This is the soft end of a robot finger: what touches the object. Datum: the last joint's axis; z runs to the tip, -y to the pad.
- It is formed on an aluminium core, 8.2 mm wide at the joint and 5 mm above z 7.5, ending at z 33. The core's middle runs from y -1.6 at z 6.5 to y -12.2 at z 32.5; its depth falls from 6 to 3.8 mm.
- The core has 1.6 mm cross holes at z 10.8, 19.5 and 28.2.
- Bar ends of 2.2 mm radius turn at y -6.4, z 1.6 and must stay free.
- The tip bends 80 degrees toward the pad on a segment 13 mm wide, whose cheeks are rounded to a 3.2 mm radius about the joint's axis and must stay free.
- Room: z up to 42, width up to 15 mm.
- Grip 9.8 N; holds 79 N at rest.
- Dry indoor use, with small and smooth objects. 3,600 a year.

Silicone grips smooth things and can be moulded straight onto the core, where it fills the three cross holes and is keyed as well as bonded.

The tip ends at z 39 in a dome. It is about 12.6 mm wide near the joint, within the segment's width, and 10.4 mm near the end. It curves toward the pad with the core, so about 3 mm of rubber lies over the metal where it grips.

Thirteen fine grooves, 2 mm apart, cross the pad and run out at both ends. On the back, a flat nail with a 0.5 mm step gives a thinner edge for small objects.

At the joint, the heel's corners are cut at 40 degrees and the back is bevelled. A round hollow of 2.5 mm radius leaves the bars' ends 0.3 mm free.

The part in build123d (millimetres):

```python
"""Tip cover."""

import math
from bisect import bisect
from build123d import *

X = Vector(1, 0, 0)
Y = Vector(0, 1, 0)
FAR = 150  # longer than any piece
DRAFT = 1.5
LONG_TIP = 39
BAR_EYE = (-6.4, 1.6)  # y and z from the last joint's axis
BAR_EYE_R = 2.2
POST_W = 3.8
POST_R = 2.4
LUG_W = 8.2
LUG_R = 3
CORE_W = 5
CORE_NECK = (3.5, 7.5)
KEY_D = 1.6
TIP = [(3.7, 6.4, -7.3, 3), (7, 6.2, -7.6, 4.3), (12, 5.7, -8.2, 3.2), (18, 5.5, -9.8, 1.3), (24, 5.4, -12.4, -1.7), (30, 5.2, -15.8, -5.6), (34.3, 4.8, -18, -8.8)]
TIP_FULL, NAIL_L, NAIL_STEP, TIP_HEEL, HEEL_ANGLE, BACK_BEVEL = 2.6, 6.7, 0.5, 4.7, 40, (2.5, 60)  # the bevel: y at the base, angle
SEAM_R, GRIP_START, GRIP_PITCH, GRIP_ARC = 0.3, 9, 2, 55  # fine grooves across the pads
FRONT = Plane((0, 0, 0), X, -Y)  # sketches in x and z


def plus(a, b):
    return a[0] + b[0], a[1] + b[1]


def polar(r, angle):
    return r * math.cos(math.radians(angle)), r * math.sin(math.radians(angle))


def blend(rows, at):
    """The row at this place, on curves through the rows that never overshoot them."""
    k = min(max(bisect([r[0] for r in rows], at) - 1, 0), len(rows) - 2)
    rates = [[(v - u) / (b[0] - a[0]) for u, v in zip(a, b)] for a, b in zip(rows, rows[1:])]
    slopes = [rates[0], *([2 * p * q / (p + q) if p * q > 0 else 0 for p, q in zip(a, b)] for a, b in zip(rates, rates[1:])), rates[-1]]
    h = rows[k + 1][0] - rows[k][0]
    t = (at - rows[k][0]) / h
    return [(1 + 2 * t) * (1 - t) ** 2 * a + t * (1 - t) ** 2 * h * p + t * t * (3 - 2 * t) * b + t * t * (t - 1) * h * q
            for a, b, p, q in zip(rows[k], rows[k + 1], slopes[k], slopes[k + 1])][1:]


def steps(start, end, count):
    return [start + (end - start) * k / count for k in range(count + 1)]


def oval(turn, full):
    """A point of the unit oval: 2 is a circle, 4 nearly a square."""
    c, s = polar(1, turn)
    r = (abs(c) ** full + abs(s) ** full) ** (-1 / full)
    return c * r, s * r


def hoop(points):
    return Wire([Edge.make_spline(points, periodic=True, parameters=list(range(len(points) + 1)))])


def ring(centre, u, v, full, count=20):
    return hoop([Vector(centre) + u * a + v * b for a, b in (oval(t, full) for t in steps(0, 360, count)[:-1])])


def seam(points):
    """The room of a fine round groove along these points."""
    path = Edge.make_spline(points)
    return Solid.sweep(Face(Wire.make_circle(SEAM_R, Plane(path @ 0, z_dir=path % 0))), path)


def outline(*corners):
    """A face through corners (a, b) or (a, b, radius)."""
    with BuildSketch() as sketch:
        Polygon(*[c[:2] for c in corners], align=None)
        for c in corners:
            if len(c) > 2:
                fillet(sketch.vertices().sort_by_distance(c[:2])[0], c[2])
    return sketch.sketch


def both_sides(half):
    """These corners and their mirror images."""
    return [*half, *[(-c[0], *c[1:]) for c in half[::-1]]]


def merged(*faces):
    with BuildSketch() as sketch:
        for face in faces:
            add(face)
    return sketch.sketch


def disc(at, r):
    return Sketch([Face(Wire.make_circle(r, Plane(tuple(at))))])


def across(face, width, draft=0):
    """A side view (y, z), drawn out evenly along x."""
    with BuildPart() as part:
        extrude(Plane.YZ * face, amount=width / 2, both=True, taper=draft)
    return part.part


def through(face, y0=-FAR, y1=FAR):
    """A front view (x, z), drawn out along y."""
    with BuildPart() as part:
        extrude(FRONT.offset(-y1) * face, amount=y1 - y0)
    return part.part


def cut(*rooms):
    for room in rooms:
        add(room, mode=Mode.SUBTRACT)


def keep(room):
    add(room, mode=Mode.INTERSECT)


def tip_rows(length):
    """The rows of a tip of this length: a shorter one has less between its base and its dome."""
    start, end = TIP[1], TIP[-1]
    f = (end[0] - LONG_TIP + length - start[0]) / (end[0] - start[0])
    return [*TIP[:2], *((start[0] + (z - start[0]) * f, half, front + (1 - f) * (start[2] - front), back + (1 - f) * (start[2] - front)) for z, half, front, back in TIP[2:])]


def domed(rows, top, full, lean):
    """A solid through rows (z, half width, front, back) that closes in a dome at the height 'top'."""
    sections = [(z, *blend(rows, z)) for z in steps(rows[0][0], rows[-1][0], 11)]
    z, half, front, back = rows[-1]
    for turn in (22, 42, 60, 74, 84):
        f, rise = polar(1, turn)
        middle = (front + back) / 2 + lean * rise * (top - z)
        sections.append((z + (top - z) * rise, half * f, middle - (back - front) / 2 * f, middle + (back - front) / 2 * f))
    return Solid.make_loft([ring((0, (front + back) / 2, z), X * half, Y * (back - front) / 2, full) for z, half, front, back in sections])


def on_tip(rows, z, turn, full, lift=0):
    half, front, back = blend(rows, z)
    a, b = oval(turn, full)
    return Vector(a * (half + lift), (front + back) / 2 + b * ((back - front) / 2 + lift), z)


def run_out(count):
    """How far a groove's middle stands off the surface: it runs out at both ends."""
    return [(0.4 + 1.1 * t ** 4) * SEAM_R for t in steps(-1, 1, count)]


def groove(rows, z, middle, full):
    return seam([on_tip(rows, z, turn, full, lift) for turn, lift in zip(steps(middle - GRIP_ARC, middle + GRIP_ARC, 10), run_out(10))])


def grip_grooves(rows, middle, full):
    return [groove(rows, z, middle, full) for z in range(GRIP_START, int(rows[-1][0]) + 1, GRIP_PITCH)]


def eye_room():
    """The bars' eyes turn in this hollow under the tip."""
    return across(disc(BAR_EYE, BAR_EYE_R + 0.3), 20)


def tip_body(length):
    rows = tip_rows(length)
    nail = length - NAIL_L
    y = blend(rows, nail)[2] - NAIL_STEP
    with BuildPart() as tip:
        add(domed(rows, length, TIP_FULL, -0.5))
        cut(across(outline((y, nail), (y + 3, nail + 1), (y + 3, length + 1), (y - 0.75 * (NAIL_L + 1), length + 1)), FAR))
        keep(through(outline(*both_sides([(TIP_HEEL, TIP[0][0]), plus((TIP_HEEL, TIP[0][0]), polar(10, HEEL_ANGLE)), (10, FAR)]))))
        bevel = BACK_BEVEL[0], TIP[0][0]
        cut(across(outline(plus(bevel, polar(-1, BACK_BEVEL[1])), plus(bevel, (6, -1)), plus(bevel, polar(10, BACK_BEVEL[1]))), FAR))
        add([eye_room(), *grip_grooves(rows, -90, TIP_FULL), seam([Vector(x, y, nail) for x in (-8, 8)])], mode=Mode.SUBTRACT)
    return tip.part


def core_spine(length):
    """Height, middle and half depth of the core inside the rubber."""
    return [(z, sum(blend(tip_rows(length), z)[1:]) / 2, r) for z, r in zip(steps(CORE_NECK[1] - 1, length - 6.5, 3), (3, 2.7, 2.3, 1.9))]


def core_solid(length):
    spine, (low, high) = core_spine(length), CORE_NECK
    with BuildPart() as core:
        add(across(outline(*[(y + r, z) for z, y, r in spine[:-1]], (spine[-1][1] + 1.7, spine[-1][0] + 0.5, 1), (spine[-1][1] - 2.2, spine[-1][0] + 0.5, 0.6), *[(y - r, z) for z, y, r in spine[-2::-1]]), CORE_W, DRAFT))
        add(across(merged(disc((0, 0), LUG_R), outline((-LUG_R, 0), (LUG_R, 0), (1.9, low + 0.5), (1.9, high, 1), (-5.6, high, 1), (-5.6, low))), LUG_W, 0.6))
        cut(eye_room())  # the lug reaches to this hollow, and a web ties it to the bars' post
        add(across(merged(disc(BAR_EYE, POST_R), outline(plus(BAR_EYE, polar(POST_R, 260)), (-2, -1.5), (-2, low + 2), (-5.4, low + 2), plus(BAR_EYE, polar(POST_R, 125)))), POST_W))
        cut(*[across(disc(((a[1] + b[1]) / 2, (a[0] + b[0]) / 2), KEY_D / 2), 20) for a, b in zip(spine, spine[1:])])
    return core.part


length = LONG_TIP

with BuildPart() as cover:
    add(tip_body(length))
    cut(core_solid(length))

result = cover.part
```
